The base carries everything inside a plug-in 48 V rectifier and slides in a shelf bay. Datum: middle line (x), front face (y), underside (h); mm.

- Width 95.5; height 40 under a 0.8 lid; rear end y 200.
- Board 5 above the underside, on M3 standoffs needing 5.4 holes at x, y: −29, 19.5; 34.5, 41; −41.5, 139; 41.5, 133; ±41.5, 194; −6.5, 63.5; 15, 120.5.
- Fan, 40 wide: x −2.7, y 4.8 to 32.8, bottom at h 0.4.
- Handle sweeps x 45.5 to 47.3, to y 25, through the floor.
- Flush M2.5 screws. Floor: x −33 and 25.5, y 9.5. Right wall (y, h): 48, 14.3; 48, 30.8; 58, 22.8. Left wall: y 60, 122, 185, h 36.3. Both walls: y 194, h 15.8. Lid, from above: x 43.4, y 42 and 122.
- Front frame, its face 2.2 thick from y 0, covers 8 mm; its left catches, 3.5 wide, sit at y 14 to 16.5, h 9.2 and 31.6.
- Load: 1.1 kg; 80 N through the right-wall screws.
- 100,000 a year.

A floor with two walls is a U, so one strip of 0.8 mm galvanised DX51D does the job. At this volume it comes from a progressive die, with 1 mm inside bends and 1.2 mm reliefs. It is punched from the outer face, so the burr lies inside and the sliding faces stay smooth.

The fan's bottom lies below the floor's inner face, so the floor has a 41 mm wide notch there. The right wall and its bend are cut away to y 32, which frees the handle's sweep.

Screws from outside sit in countersinks. The two lid screws on the right need thread in the base, so two 8 mm tabs bend inward under the lid with tapped collars. The left wall starts just behind the front frame and has two windows for its catches. Standoffs are clinched into plain round holes.

CAD program (FreeCAD, mm):

```python
"""Base; its underside (h = 0) is z = 2.2."""

import FreeCAD as App
import Part
from FreeCAD import Vector

BEZEL_D = 8
FACE = 2.2
PLAY = 0.1
MID_Z = 22.6  # the handle's tongue reaches down to z = 0
CASE_W = 95.5
CASE_H = 40.8
SHEET, BEND_R, RELIEF = 0.8, 1, 1.2
BEND = BEND_R + SHEET
OUT_X, IN_X = CASE_W / 2, CASE_W / 2 - SHEET
BOTTOM, TOP = MID_Z - CASE_H / 2, MID_Z + CASE_H / 2
FLOOR, CEILING = BOTTOM + SHEET, TOP - SHEET
REAR, WALL_START = 200, 32  # the right wall leaves room for the handle
LID_SCREW_X, LID_SCREWS_Y = 43.4, (42, 122)  # set in from the edge to clear the tabs' bends
TAB_W, TAB_X, TAB_ROOT = 8, 40, CEILING - BEND - SHEET  # tabs under the cover
SIDE_SCREW_Z = 38.5
SIDE_SCREWS_Y = (60, 122, 185)
CORNER_Y = 194
CORNER_Z = 18
CASE_SCREW = 2.5
CASE_HOLE = 2.9
CASE_SINK = 4.1
COLLAR_H = 0.9  # as high as the sheet's metal gives: 3.8 turns of thread
LATCH_HOLES = [(48, 16.5), (48, 33), (58, 25)]
HOOKS = [(MID_Z - 11.2, 3.5), (MID_Z + 11.2, 3.5)]
BARB_Y = 14
HOOK_END = 16.5
HOOK_PLAY = 0.3
HOOK_WINDOW = (BARB_Y - PLAY / 2, HOOK_END + HOOK_PLAY)
FAN_X = -2.7
NOTCH_W, NOTCH_END = 41, 33.8
FEET_X = (-33, 25.5)
FOOT_SCREW_Y = 9.5
STUD_D = 5.4
STUDS = [(-29, 19.5), (34.5, 41), (-41.5, 139), (41.5, 133), (-41.5, 194), (41.5, 194), (-6.5, 63.5), (15, 120.5)]


def span(middle, width):
    return middle - width / 2, middle + width / 2


def block(x, y, z):
    return Part.makeBox(x[1] - x[0], y[1] - y[0], z[1] - z[0], Vector(x[0], y[0], z[0]))


def fillet_along_y(box, radius, corners):
    """The corners are the (x, z) of the box's edges along y."""
    edges = [
        edge
        for edge in box.Edges
        for x, z in corners
        if abs(edge.CenterOfMass.x - x) < 1e-6 and abs(edge.CenterOfMass.z - z) < 1e-6
    ]
    return box.makeFillet(radius, edges)


def countersinks(body, normal, points):
    """The points lie on the outer face, with its normal pointing out."""
    inward = normal * -1
    sink_depth = (CASE_SINK - CASE_HOLE) / 2  # 90 degrees
    for point in points:
        hole = Part.makeCylinder(CASE_HOLE / 2, SHEET, point, inward)
        sink = Part.makeCone(CASE_SINK / 2, CASE_HOLE / 2, sink_depth, point, inward)
        body = body.cut(hole.fuse(sink))
    return body


# floor and side walls
inside = block((-IN_X, IN_X), (FACE, REAR), (FLOOR, TOP))
inside = fillet_along_y(inside, BEND_R, [(-IN_X, FLOOR), (IN_X, FLOOR)])
base = block((-OUT_X, OUT_X), (FACE, REAR), (BOTTOM, CEILING))
base = fillet_along_y(base, BEND, [(-OUT_X, BOTTOM), (OUT_X, BOTTOM)])
base = base.cut(inside)
base = base.cut(block((OUT_X - BEND - RELIEF, OUT_X), (0, WALL_START), (0, TOP)))

# tabs under the cover
for y in LID_SCREWS_Y:
    width = span(y, TAB_W)
    under = block((TAB_X, IN_X), width, (TAB_ROOT, CEILING - SHEET))
    under = fillet_along_y(under, BEND_R, [(IN_X, CEILING - SHEET)])
    tab = block((TAB_X, OUT_X), width, (TAB_ROOT, CEILING))
    tab = fillet_along_y(tab, BEND, [(OUT_X, CEILING)]).cut(under)
    base = base.cut(block((IN_X, OUT_X), span(y, TAB_W + 2 * RELIEF), (TAB_ROOT, TOP))).fuse(tab)
base = base.removeSplitter()

# notch, bezel corner and hook windows
base = base.cut(block(span(FAN_X, NOTCH_W), (0, NOTCH_END), (0, FLOOR)))
base = base.cut(block((-OUT_X, BEND - IN_X), (0, BEZEL_D + PLAY), (0, TOP)))
for z, width in HOOKS:
    base = base.cut(block((-OUT_X, -IN_X), HOOK_WINDOW, span(z, width + 2 * HOOK_PLAY)))

# stud holes
for x, y in STUDS:
    base = base.cut(Part.makeCylinder(STUD_D / 2, SHEET, Vector(x, y, BOTTOM)))

# screw holes in the left wall, the right wall and the floor
left_screws = [(y, SIDE_SCREW_Z) for y in SIDE_SCREWS_Y] + [(CORNER_Y, CORNER_Z)]
right_screws = [(CORNER_Y, CORNER_Z)] + LATCH_HOLES
base = countersinks(base, Vector(-1, 0, 0), [Vector(-OUT_X, y, z) for y, z in left_screws])
base = countersinks(base, Vector(1, 0, 0), [Vector(OUT_X, y, z) for y, z in right_screws])
base = countersinks(base, Vector(0, 0, -1), [Vector(x, FOOT_SCREW_Y, BOTTOM) for x in FEET_X])

# tapped collars behind the tabs
for y in LID_SCREWS_Y:
    foot = Vector(LID_SCREW_X, y, CEILING - SHEET - COLLAR_H)
    base = base.fuse(Part.makeCylinder((CASE_SCREW + SHEET) / 2, COLLAR_H, foot))
    base = base.cut(Part.makeCylinder(CASE_SCREW / 2, SHEET + COLLAR_H, foot))

result = base.removeSplitter()
Part.show(result)
```
